Under the top cover of an indoor robot, a depth camera watches the floor just ahead. It needs a holder that keeps its aim.

Take the midpoint of the two fixing threads in the aluminium top plate as zero.
- Those threads are M3, at 16 mm to the left and right.
- The camera's back has two M3 threads, also 16 mm left and right. Their midpoint lies 51 mm forward and 33 mm up.
- The camera looks forward and 45 degrees down. It is 124 mm wide, 20 mm high and 26 mm deep, and weighs 110 g.
- Its cable leaves at the right-hand end.
- The robot jolts over lift sills.

Quantity: 1,500 a year.

One bend is enough: a foot flat on the plate and a leg rising at 45 degrees, square to the camera's view. So the part is 2 mm steel sheet, laser-cut, bent once and zinc-plated. The aim comes from the bend alone, with nothing to adjust.

The fold lies 18 mm in front of the foot's screws, and from there the leg runs 47 mm up to the camera's screws. It ends 10 mm beyond them, level with the camera's edge. The width is 48 mm, which leaves 8 mm from each hole's centre to the edge and keeps the bracket well short of the camera's ends, so the cable is free.

As a cantilever 47 mm long, 48 mm wide and 2 mm thick, the leg has a stiffness of about 190 N/mm. The camera's 1.1 N bends it by less than 0.01 mm, so jolts won't shift the picture. All four holes are 3.4 mm.

CAD program (CadQuery, mm):

```python
"""Camera bracket, drawn where it sits in the robot: x points right, y forward and z up, and the brief's zero is at (0, 111, 863)."""

import math
import cadquery as cq

SHEET = 2
HEAD_Z = 859
HEAD_T = 4
HEAD_TOP = HEAD_Z + HEAD_T
CAMERA_AT = (0, 162, 896)
CAMERA_TILT = 45
CAMERA_SCREW_X = 16
CAMERA_FOOT_Y = 111
SIDES = (1, -1)
CLEAR = {3: 3.4, 4: 4.5, 5: 5.5, 6: 6.6}  # clearance holes


def tan(degrees):
    return math.tan(math.radians(degrees))


CAMERA_FEET = [(s * CAMERA_SCREW_X, CAMERA_FOOT_Y) for s in SIDES]
tilt = math.radians(CAMERA_TILT)
CAMERA_PLACE = cq.Plane(origin=CAMERA_AT, xDir=(1, 0, 0), normal=(0, math.sin(tilt), -math.cos(tilt)))  # its back; it looks along its z

_, y, z = CAMERA_AT
back_y = CAMERA_FOOT_Y - 8
bend_y = y - (z - HEAD_TOP) / tan(CAMERA_TILT)
inner_bend_y = bend_y - SHEET * tan(CAMERA_TILT / 2)
tip_y, tip_z = y + 7, z + 7 * tan(CAMERA_TILT)

bracket = (
    cq.Workplane("YZ")
    .polyline([
        (back_y, HEAD_TOP),
        (bend_y, HEAD_TOP),
        (tip_y, tip_z),
        (tip_y - SHEET * math.sin(tilt), tip_z + SHEET * math.cos(tilt)),
        (inner_bend_y, HEAD_TOP + SHEET),
        (back_y, HEAD_TOP + SHEET),
    ])
    .close()
    .extrude(CAMERA_SCREW_X + 8, both=True)
    # the bend, outside and inside
    .edges(cq.selectors.NearestToPointSelector((0, bend_y, HEAD_TOP)))
    .fillet(2 * SHEET)
    .edges(cq.selectors.NearestToPointSelector((0, inner_bend_y, HEAD_TOP + SHEET)))
    .fillet(SHEET)
)

# screw holes in the foot and behind the camera
feet = cq.Workplane("XY", origin=(0, 0, HEAD_TOP + SHEET))
bracket = bracket.copyWorkplane(feet).pushPoints(CAMERA_FEET).hole(CLEAR[3])
bracket = (
    bracket.copyWorkplane(cq.Workplane(CAMERA_PLACE))
    .pushPoints([(s * CAMERA_SCREW_X, 0) for s in SIDES])
    .hole(CLEAR[3])
)

result = bracket
```
